- Hangs under the inlet spider of a vacuum pump. It carries the fixed rings of a magnetic bearing, and below them a dry bearing that catches the rotor.
- Datum: the spider's underside. Above it is a 13 mm pilot bore, 2.5 mm deep, then a blind M12 × 0.75 thread to 12.5 mm.
- Four magnet rings, 19 × 13 × 3 mm, sit from 4.25 to 16.25 mm below the datum. A loose spacer fills the space above them.
- Catch bearing: 16 mm outside, 8 mm bore, from 18.25 to 23.25 mm below, kept in by a 1 mm snap ring for a 16 mm bore.
- A 7.6 mm rotor pin passes through that bearing, with its tip at 18 mm.
- All this hangs in a spinning cup of 20 mm bore, with its floor at 26.5 mm.
- The magnets are pulled down with up to 68 N.
- High vacuum: no trapped air. It is fitted from below.

A magnetic stem inside the rings would bend the field that centres the rotor, so I turn the holder from 304 stainless.

A 12.97 mm stem centres the rings and runs on into the spider's pilot bore, so magnets and housing share one axis. Above it a 7.5 mm length of M12 thread pulls an 18.5 mm head up against the rings and clamps them with their spacer. The 68 N is under 1 MPa in the neck.

The head also houses the catch bearing in a 16 mm bore, with a groove for the snap ring. That leaves a 1.25 mm wall, and 0.85 mm at the groove, because the head must stay clear of the cup: it has 0.75 mm a side. A 9 mm recess above the bearing gives the pin's tip room.

A 5 mm hexagon runs up through the stem. It takes the key from below, and it lets air out of the blind hole.

CAD program (FreeCAD, mm):

```python
"""Magnet holder, upright, with z = 0 at its lower end; the spider's underside is at z = 25.25."""

import math

import FreeCAD as App
import Part
from FreeCAD import Vector

M12_FINE = (12, 0.75)
M12_NECK = 5.5
SPIDER_Z = 175
SPIDER_TAP_L = 12.5
MAGNET_Z = 159
MAGNET_OFFSET = 0.25
FIXED_MAGNET = (9.5, 6.5)
HEAD_R = 9.25
HEAD_T = 2
PILOT_L = 2
KEY_HEX = 5
SAFETY_BEARING, SNAP_RING = (8, 4, 5), (8.4, 7.1, 1)  # size 688
PIN_ROOM_R = 4.5
FIXED_Z = MAGNET_Z - MAGNET_OFFSET
SAFETY_Z = FIXED_Z - HEAD_T - SAFETY_BEARING[2]
HOLDER_Z, HOLDER_TOP = SAFETY_Z - 2 * SNAP_RING[2], SPIDER_Z + SPIDER_TAP_L - 2 * M12_FINE[1]


def above(level, profile):
    """A profile in the pump's heights, measured from a piece's own origin."""
    return [(r, z - level, *corner) for r, z, *corner in profile]


def outline(corners):
    """The face inside a list of corners, chamfered where a corner has a size."""
    points = []
    for i, (r, z, *size) in enumerate(corners):
        corner = Vector(r, 0, z)
        if size:
            for near in (corners[i - 1], corners[(i + 1) % len(corners)]):
                along = (Vector(near[0], 0, near[1]) - corner).normalize()
                points.append(corner + along * size[0])
        else:
            points.append(corner)
    return Part.Face(Part.makePolygon(points + points[:1]))


def turned(profile):
    return outline(profile).revolve(Vector(0, 0, 0), Vector(0, 0, 1), 360)


def hexagon(flats, z, high):
    r = flats / 2 / math.cos(math.pi / 6)
    points = [Vector(r * math.cos(i * math.pi / 3), r * math.sin(i * math.pi / 3), z) for i in range(6)]
    return Part.Face(Part.makePolygon(points + points[:1])).extrude(Vector(0, 0, high))


HOLDER_R, SNAP_Z = FIXED_MAGNET[1] - 0.015, SAFETY_Z - SNAP_RING[2] - 0.1
HOLDER = above(HOLDER_Z, [
    (SAFETY_BEARING[0], HOLDER_Z, 0.3), (HEAD_R, HOLDER_Z, 0.4), (HEAD_R, FIXED_Z), (HOLDER_R, FIXED_Z), (HOLDER_R, SPIDER_Z + PILOT_L),
    (M12_NECK, SPIDER_Z + PILOT_L), (M12_NECK, SPIDER_Z + PILOT_L + 1.5), (M12_FINE[0] / 2, SPIDER_Z + PILOT_L + 1.5),
    (M12_FINE[0] / 2, HOLDER_TOP, 0.5), (0, HOLDER_TOP), (0, FIXED_Z), (PIN_ROOM_R, FIXED_Z),
    (PIN_ROOM_R, FIXED_Z - HEAD_T + 0.6), (SNAP_RING[1], FIXED_Z - HEAD_T), (SAFETY_BEARING[0], FIXED_Z - HEAD_T),
    (SAFETY_BEARING[0], SAFETY_Z), (SNAP_RING[0], SAFETY_Z), (SNAP_RING[0], SNAP_Z), (SAFETY_BEARING[0], SNAP_Z)])

holder = turned(HOLDER)
holder = holder.cut(hexagon(KEY_HEX, 0, HOLDER_TOP - HOLDER_Z))  # takes a key from below, and vents the spider's blind hole

result = holder
Part.show(result)
```
